The date in this watch is read through a small window in the dial, from a ring that steps once a day through 31 positions. Please design the ring.

Heights are from its seat on the plate, towards the dial; radii are from the hand axis. A boss on the plate has radius 8.0 and is 0.07 high. The surrounding spacer's bore has radius 12.8. A fixed cover of radius 8.9 lies at 0.32 to 0.47 and must both centre the ring and keep it down. The dial is at 0.97.

The ring is pushed from inside by a finger that reaches radius 8.54 and by a corrector that reaches 8.53, both below 0.22. A sprung jumper at 0.07 to 0.22 drops between the teeth to about 8.7 and presses with up to about 0.2 N. The ring must slide easily, stay flat and take printed numerals. 500,000 a year.

A thin toothed ring that slides dry under a fifth of a newton at most suits moulded plastic. I use PA6, and at this volume the mould pays for itself.

The ring has two levels. The 31 teeth are 0.22 mm thick and reach inwards under the cover with 0.10 mm to spare, so the cover holds them down. Above them the 18 mm bore runs round the cover's edge with 0.1 mm of room all round, and that centres the ring.

The tooth tips lie at radius 8.25, 0.25 mm off the boss, and both the finger and the corrector overlap them by almost 0.3 mm. Each tooth widens from 0.2 mm at its tip to about 0.7 at the root.

The body is 25.1 mm across and 0.67 mm high, with a band 3.55 mm wide for the numerals. The mould's gate sits in a 2 mm pocket, 0.2 deep, in the underside, so its stub can't scrape on the plate.

The model, in CadQuery:

```python
"""Date ring. Heights are from the dial, so the ring's seat on the plate is at -0.97."""

from math import acos, cos, degrees, radians, sin
import cadquery as cq

CENTRE = (0, 0)


def polar(r, angle, about=CENTRE):
    return about[0] + r * cos(radians(angle)), about[1] + r * sin(radians(angle))


RING_SEAT = -0.97
COVER = (-0.65, -0.5)
RING_D, RING_BORE, RING, DAYS, RING_TIP_R, RING_TOOTH = 25.1, 18, (RING_SEAT, -0.3), 31, 8.25, 133.5
RING_TEETH = (RING_SEAT, COVER[0] - 0.1)  # the teeth have 0.1 of end shake under the cover
GATE_R, GATE_POCKET_D, GATE_POCKET = 10.8, 2, (RING_SEAT, RING_SEAT + 0.2)  # in the date ring's underside

ring = (
    cq.Workplane("XY", origin=(0, 0, RING[0]))
    .circle(RING_D / 2)
    .circle(RING_BORE / 2)
    .extrude(RING[1] - RING[0])
)

# One tooth: a round tip with tangent flanks that widen into the ring
tip, tip_r = (RING_TIP_R + 0.1, 0), 0.1
root, root_r = (RING_BORE / 2 + 0.3, 0), 0.45
open_ = degrees(acos((tip_r - root_r) / (root[0] - tip[0])))
tooth = (
    cq.Workplane("XY", origin=(0, 0, RING_TEETH[0]))
    .moveTo(*polar(root_r, -open_, root))
    .lineTo(*polar(tip_r, -open_, tip))
    .threePointArc((RING_TIP_R, 0), polar(tip_r, open_, tip))
    .lineTo(*polar(root_r, open_, root))
    .close()
    .extrude(RING_TEETH[1] - RING_TEETH[0])
)
teeth = (
    cq.Workplane("XY")
    .polarArray(0, RING_TOOTH, 360, DAYS)
    .eachpoint(lambda loc: tooth.val().moved(loc))
)

# the gate is cut back to this floor, clear of the plate
gate_pocket = (
    cq.Workplane("XY", origin=(GATE_R, 0, GATE_POCKET[0]))
    .circle(GATE_POCKET_D / 2)
    .extrude(GATE_POCKET[1] - GATE_POCKET[0])
)

result = ring.union(teeth).cut(gate_pocket)
```
